- Needed: 15,000 a year, one for each wrist brake.
- It compresses the brake's wave spring on the motor shaft, and so sets the torque at which the brake slips. Once set, it must stay put.
- Shaft thread: M15 × 1.
- Spring: 20 mm outside, free height 3 mm, 50 N at 1.5 mm. The spring's upper face at that height is the datum.
- A magnet ring on the shaft starts 3.6 mm above the datum and is fitted later.
- Fixed parts begin 17 mm from the axis.
- The fitter reaches it only from above, along the shaft.
- Turns at up to 3,030 rpm, in a dry housing.

Setting needs feel. The spring gives about 50 / 1.5 = 33 N per millimetre, so on a 1 mm pitch a tenth of a turn changes the force by 3.3 N, or 7 %. That is fine enough, and thread locker then holds the setting.

Access is only from above, so an open spanner could not get at hexagon flats. Two 2 mm holes go through the ring for a pin spanner. They lie at 9.75 mm radius, midway between thread and rim, and the 24 mm outside leaves 1.25 mm of metal on each side of them. It also covers the whole spring and stays 5 mm clear of the fixed parts.

The thickness of 2.8 mm gives nearly three turns of thread, and leaves 0.8 mm below the magnet ring for adjustment. The ring is turned, threaded and drilled from bar. 303 is a free-cutting stainless steel, which suits a small threaded part.

The part in FreeCAD (millimetres):

```python
"""Small lock ring."""

import FreeCAD as App
import Part
from FreeCAD import Vector

LOCK_T = 2.8
LOCK_HOLE = 2


class Small:
    """The three wrists: size 14 gear, 50 mm motor."""
    shaft_end_r = 7.5
    lock_r = 12


s = Small

ring = Part.makeCylinder(s.lock_r, LOCK_T)
bore = Part.makeCylinder(s.shaft_end_r, LOCK_T + 2, Vector(0, 0, -1))

r = (s.shaft_end_r + s.lock_r) / 2
lock_ring_holes = [
    Part.makeCylinder(LOCK_HOLE / 2, LOCK_T + 2, Vector(0, y, -1))
    for y in (r, -r)
]

result = ring.cut([bore, *lock_ring_holes])
Part.show(result)
```
